This slide links a microscope's focus rack to the objectives it lifts, up to 10 N. Datum is the pinion's axis and the face of a ball-rail carriage. The carriage, 20 mm wide, is centred 47 mm behind the axis and 10.5 mm above it, with M3 threads only 3 mm deep, 15 mm apart across and 16 mm in height. A rack, 12 x 5 x 20 mm, has its back 17.5 mm behind the axis, its middle 2.2 mm below, and its seat 5 mm in front of the carriage's face; two M3 screws hold it, 3.2 mm from its back and 6 mm above and below its middle. The rail's guide lies 2 mm behind that face. The pinion turns in a fixed sleeve, 18 mm in diameter and open only for the rack. The objectives' carrier sits 58 mm up on two M4 screws, 12 mm apart, centred 48.3 mm behind the axis and 5.3 mm in front of the face. To get there the slide passes a 26.5 x 14.5 mm window, centred on those two screws, in a floor whose underside is 47 mm up. It works from 1.5 mm down to 6.5 mm up, and must stop on that floor 1 mm higher. 3,000 a year.

Rack and carriage have to stay parallel, so each lies against its own milled shoulder on one solid piece. It starts as rectangular 6061-T6 bar, sawn to length and milled.

The shoulder beside the carriage is 1.5 mm high, which leaves 0.5 mm to the guide behind. The rack's seat is a step on the opposite side, and the rack's teeth overhang it by 4 mm to reach the pinion.

The carriage's screws are sunk 5 mm deep and grip 5.5 mm of metal. An M3 x 8 screw then enters the carriage by 2.5 mm and can't bottom in its 3 mm threads.

Above, only a post of 22.5 x 10.5 mm goes on through the window, with 2 mm free on every side. The rest ends in a step 39.5 mm above the pinion's axis. It strikes the floor after 7.5 mm of lift, which is the stop asked for. The post leaves 3.25 mm beside the M4 holes in its end.

The model, in FreeCAD:

```python
"""Focus slide. z is up and x runs to the rear. The pinion's axis lies at x = -90, z = 63; the carriage's face lies at y = 22 and looks toward -y."""

import FreeCAD as App
import Part
from FreeCAD import Vector

UP, DOWN = Vector(0, 0, 1), Vector(0, 0, -1)
COARSE = {2: 0.4, 3: 0.5, 4: 0.7, 5: 0.8, 6: 1}  # ISO pitches


def hole(at, along, d, depth, tap=0):
    """A drilled hole: depth at full size, the length that is tapped."""
    return dict(at=at, along=along, d=d, depth=depth, tap=tap)


DECK = 113
WALL = 3
FOCUS_AT, STROKE, OVERRUN = (-90, 63), (-1.5, 6.5), 1
GUIDE_Z = (32, 104)
GUIDE_BACK = 40
RAIL_X = -43
RAIL_SEAT = 32
CARRIAGE_W = 20
CARRIAGE_H = 10
CARRIAGE_SCREWS, CARRIAGE_GRIP = [(x, y) for x in (-8, 8) for y in (-7.5, 7.5)], 5.5
RAIL = App.Placement(Vector(RAIL_X, RAIL_SEAT, sum(GUIDE_Z) / 2), App.Rotation(UP, Vector(-1, 0, 0), Vector(0, -1, 0), "ZXY"))
CARRIAGE = RAIL * App.Placement(Vector(5.5, 0, 0), App.Rotation())
SLIDE_X, SLIDE_Y, SLIDE_Z = (-80.5, -30.5), (11.5, 23.5), (50, 121)
POST_X, POST_Y = (RAIL_X - CARRIAGE_W / 2, SLIDE_X[1]), (SLIDE_Y[0], RAIL_SEAT - CARRIAGE_H)  # the post that goes through the floor's window
POST_AT = (sum(POST_X) / 2, sum(POST_Y) / 2)
SLIDE_SCREWS = [(POST_AT[0] + x, POST_AT[1]) for x in (-6, 6)]
RACK_MODULE = 0.5
PINION_TEETH = 24
RACK_SIZE = (12, 5, 20)
RACK_SEAT = 17
RACK_Z = 60.8
PITCH_R = RACK_MODULE * PINION_TEETH / 2
RACK_TIP = FOCUS_AT[0] + PITCH_R - RACK_MODULE
RACK_BACK = RACK_TIP + RACK_SIZE[0]
RACK_SCREWS = [(RACK_BACK - 3.2, RACK_Z + z) for z in (-6, 6)]
SLIDE_RANGE = (STROKE[0] - OVERRUN, STROKE[1] + OVERRUN)


def spot(place, *point):
    return place.multVec(Vector(*point))


def drills(holes):
    """What the holes take away."""
    cutters = []
    for h in holes:
        at, along = h["at"], h["along"]
        r = h["d"] / 2
        core = r - COARSE[h["d"]] / 2 if h["tap"] else r
        full = h["tap"] or h["depth"]
        cutters.append(Part.makeCylinder(r, full + 1, at - along, along))
        if h["tap"]:
            cutters.append(Part.makeCylinder(core, h["depth"] - h["tap"], at + along * h["tap"], along))
        cutters.append(Part.makeCone(core, 0, 0.6 * core, at + along * h["depth"], along))
    return cutters


SLIDE_STEP = DECK - WALL - SLIDE_RANGE[1]  # it meets the floor before the carriage leaves its rail
SLIDE_HOLES = {
    "carriage": [hole(spot(CARRIAGE, x, y, CARRIAGE_H + CARRIAGE_GRIP), Vector(0, 1, 0), 3.4, 7) for x, y in CARRIAGE_SCREWS],
    "rack": [hole(Vector(x, RACK_SEAT, z), Vector(0, 1, 0), 3, 9, tap=7.7) for x, z in RACK_SCREWS],
    "end": [hole(Vector(x, y, SLIDE_Z[1]), DOWN, 4, 12.5, tap=10) for x, y in SLIDE_SCREWS],
}

(x0, x1), (y0, y1) = SLIDE_X, SLIDE_Y
outline = [(x0, RACK_SEAT), (RACK_BACK, RACK_SEAT), (RACK_BACK, y0), (x1, y0), (x1, POST_Y[1]), (POST_X[0], POST_Y[1]), (POST_X[0], y1), (x0, y1)]
profile = Part.makePolygon([Vector(x, y, SLIDE_Z[0]) for x, y in outline + outline[:1]])
slide = Part.Face(profile).extrude(UP * (SLIDE_Z[1] - SLIDE_Z[0]))
slide = slide.cut(Part.makeBox(x1 - x0, 2 * GUIDE_BACK, SLIDE_Z[1], Vector(POST_X[0] - (x1 - x0), -GUIDE_BACK, SLIDE_STEP)))
for x, y in CARRIAGE_SCREWS:
    slide = slide.cut(Part.makeCylinder(3, y1 - y0, spot(CARRIAGE, x, y, CARRIAGE_H + CARRIAGE_GRIP), Vector(0, -1, 0)))
for cutter in drills(sum(SLIDE_HOLES.values(), [])):
    slide = slide.cut(cutter)

result = slide.removeSplitter()
Part.show(result)
```
